- A robot's column is open in front over 100 mm. This part stands in the middle of the opening and leaves a slot on either side for the two legs of a lifting carriage.
- Datum: column centre line, top of the base plate.
- The legs' inner faces run at x ±24 over 410 mm of travel and must never touch it.
- In front: the housing on the legs passes 2 mm from the column's front face, and 7.5 mm fillets join it to the legs' inner faces. It must not touch the part either.
- Below: two M4 screws come up through the base plate at x ±13, 5 mm behind the column's front face.
- Above: a cap's underside at 816 mm, with a 5 mm pin on the centre line, also 5 mm behind the front face, reaching 8 mm down.
- Behind: a sheet cover begins 11 mm from the front face and ends 163 mm up.
- Load: a hand leaning on it, 50 N from in front or from the side at mid-height.
- Indoors, in full view; 300 a year.

A constant section more than 800 mm long, made 300 times a year, suits an extrusion. I use 6063 and anodise it. The section is 44 × 10 mm with 3 mm corners, flush with the column's front.

The width leaves 2 mm to each leg. At the fillets in front the gap is 7.5 − (2.5 × √2 + 3) = 1 mm, and it needs the 3 mm corners: square ones would strike. A sideways push of 50 N at mid-height, taken as a beam on two supports, bends it by 50 × 815³ / (48 × 69,000 × 71,000) = 0.12 mm, so the legs stay clear. From in front it gives about 2 mm, which does no harm because the legs pass beside it. The cover is only 1 mm behind, but it ends 163 mm up. There the strip, with its foot screwed flat to the base plate, bends by 50 × 163² × (9 × 815 − 11 × 163) / (96 × 69,000 × 3,670) = 0.3 mm and stays clear.

The 10 mm thickness also leaves metal round the two M4 threads in the lower end.

The strip is 815.3 mm long, 0.7 mm short of the cap, and its upper end has a 5.1 mm hole that slides on the pin. The top is thus steadied without the strip being squeezed between base and cap.

The model, in CadQuery:

```python
"""Centre strip, drawn about its own axis, which stands 70 mm in front of the column's centre line; z = 0 is the top of the base plate."""

import cadquery as cq

PITCH = {3: 0.5, 4: 0.7, 5: 0.8, 6: 1.0}
COLUMN_L = 816
STRIP_W = 44
STRIP_T = 10
STRIP_R = 3
STRIP_SCREWS = [(-13, 0), (13, 0)]
STRIP_L, STRIP_PIN_HOLE = COLUMN_L - 0.7, (5.1, 10)  # its top slides on a pin


def tapped(body, face, points, m, depth):
    """A blind thread has two pitches of tap drill under it."""
    return (
        body.faces(face).workplane(origin=(0, 0, 0))
        .pushPoints(points).hole(m, depth)
        .faces(face).workplane(origin=(0, 0, 0))
        .pushPoints(points).hole(m - PITCH[m], depth + 2 * PITCH[m])
    )


strip = (
    cq.Workplane("XY")
    .rect(STRIP_W, STRIP_T)
    .extrude(STRIP_L)
    .edges("|Z")
    .fillet(STRIP_R)
)
strip = tapped(strip, "<Z", STRIP_SCREWS, 4, 10)
strip = strip.faces(">Z").workplane(origin=(0, 0, 0)).hole(*STRIP_PIN_HOLE)

result = strip
```
